The rotor core of a ten-pole motor is a 45 mm stack of sheets that carries magnets on its outside. Dimensions are from the shaft axis.

- Shaft: a knurled seat of 16.06 mm, with a 3 mm keyway whose floor is 7.15 mm from the axis.
- Magnets: ten to a row, inner radius 11.45 mm, each covering 32.4°, 1.8 mm thick at the edges. They are glued on by hand and need locating sideways.
- There are two rows along the core. The second must stand 3° round from the first, on the same straight keyway.
- Peak torque of 3.81 N m passes from the magnets to the shaft.
- The rotor turns in step with the stator's field.
- One tool should make every sheet.
- 90 in each motor, 1,800,000 a year.

The field hardly changes in a rotor that turns in step with it. Cheaper 0.5 mm M400-50A is enough here, and needs fewer strokes than thinner sheet. A progressive die pierces the bore and blanks the outline; varnish on the strip bonds the stack.

Ten ribs, 0.6 mm wide and 0.6 mm high, stand between the magnets. The gap there is 3.6°, or 0.72 mm, so each magnet has 0.06 mm a side and needs no jig.

The 3° offset costs nothing. The ribs stand 1.5° off symmetry about the key, and half the sheets are stacked turned over, which doubles it to 3°.

The key is 2.94 mm wide and reaches in to 7.25 mm. Inside its rounded corners 0.39 mm of each side bears on the keyway, over 45 mm: 3,810 / 7.69 / (0.39 × 45) = 28 MPa at peak torque, even if the press fit gives nothing.

The part in build123d (millimetres):

```python
"""Rotor lamination. Its key lies half the rows' skew off a pole: the second row is the same stack, turned over."""

from build123d import *

POLES, ROW_SKEW = 10, 3
ROTOR_SHEET = 0.5
CORE_D = 22.9
CORE_BORE = 16
RIB = 0.6
CORE_KEY_W = 3
CORE_KEY_PLAY = 0.06
CORE_KEY_FLOOR = 7.15

with BuildPart() as part:
    with BuildSketch():
        Circle(CORE_D / 2)
        with PolarLocations(CORE_D / 2, POLES, 180 / POLES + ROW_SKEW / 2):
            RectangleRounded(2 * RIB, RIB, 0.2)
        Circle(CORE_BORE / 2, mode=Mode.SUBTRACT)
        with Locations((CORE_KEY_FLOOR + 0.1, 0)):
            RectangleRounded(2, CORE_KEY_W - CORE_KEY_PLAY, 0.25, align=(Align.MIN, Align.CENTER))
    extrude(amount=ROTOR_SHEET)

result = part.part
```
